In a pool-cleaning robot's water-lubricated gear train, a 34-tooth wheel takes the drive from a 14-tooth gear 48 mm away and passes it both to a 28-tooth gear 62 mm away and into its own shaft, at 35 rpm in both directions; 20,000 are needed a year. All teeth are module 2 at 20 degrees, and both mates are shifted outward by 0.3 module; measured inward from the shaft's end, their teeth lie at 6 to 14 mm and at 4.2 to 12.2 mm. The stainless shaft is 10 mm across with two flats 7 mm apart over its last 22 mm, has an M4 thread in its end, and its bearing begins 22.3 mm in; a stall puts 200 N on the teeth and up to 6.8 N m into the shaft.

Acetal runs on acetal with water as its only lubricant, and moulded teeth need no cutting. The wheel is shifted inward by 0.3 module to keep the given centres. Its 8 mm face meets the driver over 7 mm. The shift leaves each tooth 3.24 mm thick at its root, and one tooth carries the load alone up to 3.3 mm above that, where the load's slant shortens its lever to 2.9 mm: 6 × 200 × 2.9 / (7 × 3.24²) = 47 MPa at a stall, under acetal's yield of about 65. But the stress peaks in the corners of the root. A nearly sharp corner, of 0.1 mm, has a notch factor of about 1.95. Less the 3 MPa by which the slanting load presses the tooth toward the hub, that makes 1.95 × (47 − 3) = 86 MPa, and cracks can start. So the roots have a radius of 0.5 mm, which the 0.5 mm of clearance at the mates' tips leaves room for. Where the stress then peaks, the tooth is 3.42 mm thick, the lever 2.7 mm and the factor about 1.66: 1.66 × (6 × 200 × 2.7 / (7 × 3.42²) − 3) = 61 MPa. That is close to the yield, so repeated stalls are still to be tested, and so is wear.

The flats are tight too. If the whole stall torque goes into the shaft, the edge pressure is 3 × 6,800 / (2 × 3.57² × 15) = 53 MPa. So the hub uses the full 22 mm, and the bore's flats are parallel, without draft, over their middle 15 mm. A pin from each mould half makes the bore.

The hub is 0.2 mm longer than the flats, so a washer and screw clamp it against their shoulder. Between hub and rim there is a 2.5 mm web with six ribs, which keeps the walls even and the teeth round.

The model, in build123d:

```python
"""Cross gear. Z points outward along the shaft; z = 0 is the teeth's inner face, 13 mm in from the shaft's end.
LAST_STAGE_Y and CROSS_HALF are measured from the shaft's middle."""

import math
from build123d import *

WALL, DRAFT, LEAST_DRAFT = 2.5, 1, 0.6
MODULE, BACKLASH, GEAR_WIDE = 2, 0.3, 8
CROSS_TEETH = 34
PINION_SHIFT = 0.3  # both mates are shifted out and this wheel in
ROOT_R = 0.5  # in the corners of the teeth's roots, where cracks would start; it ends below the mates' tips
LAST_STAGE_Y = 162
CROSS_D = 10
CROSS_ACROSS = 7
CROSS_HALF = 175
CROSS_FLAT = 22
PARALLEL = 15
HUB_D = 15
HUB_FOOT = CROSS_HALF - CROSS_FLAT


def outline(points, inset=0.0):
    """A closed sketch through corners (u, v) or (u, v, radius), moved inward by inset."""
    area = sum(a[0] * b[1] - b[0] * a[1] for a, b in zip(points, [*points[1:], points[0]]))
    points = list(points if area > 0 else points[::-1])
    spots, corners = [Vector(p[0], p[1]) for p in points], []
    for k, p in enumerate(points):
        come, go = (spots[k] - spots[k - 1]).normalized(), (spots[(k + 1) % len(spots)] - spots[k]).normalized()
        turn = math.atan2(come.cross(go).Z, come.dot(go))
        inward = Vector(-come.Y - go.Y, come.X + go.X).normalized()
        tip = spots[k] + inward * (inset / math.cos(turn / 2))
        if len(p) > 2 and p[2]:
            r = max(p[2] - math.copysign(1, turn) * inset, 0.3)
            leg = r * abs(math.tan(turn / 2))
            corners.append((tip - come * leg, tip + inward * math.copysign(r / math.cos(turn / 2) - r, turn), tip + go * leg))
        else:
            corners.append((tip,))
    edges = []
    for corner, following in zip(corners, [*corners[1:], corners[0]]):
        if len(corner) > 1:
            edges.append(Edge.make_three_point_arc(*corner))
        edges.append(Edge.make_line(corner[-1], following[0]))
    return Face(Wire(edges))


def rect(u0, u1, v0, v1, r=0):
    return [(u0, v0, r), (u1, v0, r), (u1, v1, r), (u0, v1, r)]


def polar(r, degrees, about=(0, 0)):
    return about[0] + r * math.cos(math.radians(degrees)), about[1] + r * math.sin(math.radians(degrees))


def slope(degrees):
    return math.tan(math.radians(degrees))


def prism(points, start, end, draft=0.0, inset=0.0, on=Plane.XY):
    """The outline extruded from level start to level end of a plane; it narrows on the way by the draft."""
    first = on.offset(start) * outline(points, inset)
    if not draft:
        return Solid.extrude(first, on.z_dir * (end - start))
    last = on.offset(end) * outline(points, inset + abs(end - start) * slope(draft))
    return Solid.make_loft([first.outer_wire(), last.outer_wire()], ruled=True)


def peg(at, d, start, end, draft=0.0, on=Plane.XY):
    """A round boss or hole, d across at start; it narrows toward end by the draft."""
    foot = Plane(on.from_local_coords((at[0], at[1], start)), x_dir=on.x_dir, z_dir=on.z_dir * math.copysign(1, end - start))
    high = abs(end - start)
    return Solid.make_cone(d / 2, d / 2 - high * slope(draft), high, foot) if draft else Solid.make_cylinder(d / 2, high, foot)


def waisted(d, start, end):
    """A hole that two core pins make; it is d across where they meet."""
    r, middle = d / 2, (start + end) / 2
    mouth = r + abs(end - middle) * slope(LEAST_DRAFT)
    return turned([(0, start), (mouth, start), (r, middle), (mouth, end), (0, end)])


def turned(profile, inset=0.0, angle=360):
    """A profile of (radius, height) corners, revolved about Z."""
    return Solid.revolve(Plane.XZ * outline(profile, inset), angle, Axis.Z)


def around(shape, count, first=0.0):
    return [shape.rotate(Axis.Z, first + 360 * k / count) for k in range(count)]


def gear(teeth, shift=0.0):
    """The sketch of an involute spur gear, 20 degrees, with a tooth on +X and rounded roots that lie inside its base circle."""
    pitch, pressure = MODULE * teeth / 2, math.radians(20)
    base, tip, root = pitch * math.cos(pressure), pitch + MODULE * (1 + shift), pitch - MODULE * (1.25 - shift)
    half = (MODULE * (math.pi / 2 + 2 * shift * math.tan(pressure)) - BACKLASH / 2) / (2 * pitch) + math.tan(pressure) - pressure

    def flank(r, side, middle):
        roll = math.acos(min(base / r, 1))
        return Vector(polar(r, middle + side * math.degrees(half - math.tan(roll) + roll)))

    low, edges = max(base, root), []
    radii = [low + (tip - low) * f for f in (0, 0.15, 0.4, 0.7, 1)]
    for k in range(teeth):
        middle, following = 360 * k / teeth, 360 * (k + 1) / teeth
        edges += [Edge.make_spline([flank(r, -1, middle) for r in radii]), Edge.make_line(flank(tip, -1, middle), flank(tip, 1, middle)),
                  Edge.make_spline([flank(r, 1, middle) for r in radii[::-1]])]
        gap = [flank(r, side, at) for r, side, at in ((low, 1, middle), (root, 1, middle), (root, -1, following), (low, -1, following))]
        spot = gap[0]
        for before, corner, after in zip(gap, gap[1:], gap[2:]):
            come, go = (corner - before).normalized(), (after - corner).normalized()
            turn = math.acos(come.dot(go))
            leg, deep = ROOT_R * math.tan(turn / 2), ROOT_R / math.cos(turn / 2) - ROOT_R
            arc = corner - come * leg, corner + (go - come).normalized() * deep, corner + go * leg
            edges += [Edge.make_line(spot, arc[0]), Edge.make_three_point_arc(*arc)]
            spot = arc[2]
        edges.append(Edge.make_line(spot, gap[-1]))
    return Face(Wire(edges))


def cross_bore(start, end):
    """Fits the two flats of the cross shaft. Its flats are parallel in the middle, and have draft toward both mouths; its round sides have draft all the way."""
    section, middle = rect(-CROSS_ACROSS / 2, CROSS_ACROSS / 2, -9, 9), (start + end) / 2
    mouths = [prism(section, middle + s * PARALLEL / 2, level, -LEAST_DRAFT, -0.02) for s, level in ((-1, start), (1, end))]
    return waisted(CROSS_D + 0.04, start, end) & prism(section, start, end, inset=-0.02).fuse(*mouths)


foot, end = HUB_FOOT - LAST_STAGE_Y, CROSS_HALF + 0.2 - LAST_STAGE_Y
with BuildPart() as wheel:
    extrude(gear(CROSS_TEETH, -PINION_SHIFT), GEAR_WIDE, dir=(0, 0, 1))
    add(turned([(7, WALL), (28, WALL), (28.2, GEAR_WIDE), (7, GEAR_WIDE)]), mode=Mode.SUBTRACT)
    add([peg((0, 0), HUB_D, 1, level, LEAST_DRAFT) for level in (foot, end)])
    add(around(prism(rect(7, 29, -0.9, 0.9), 1, GEAR_WIDE - 1, DRAFT), 6))
    add(cross_bore(foot, end), mode=Mode.SUBTRACT)

result = wheel.part
```
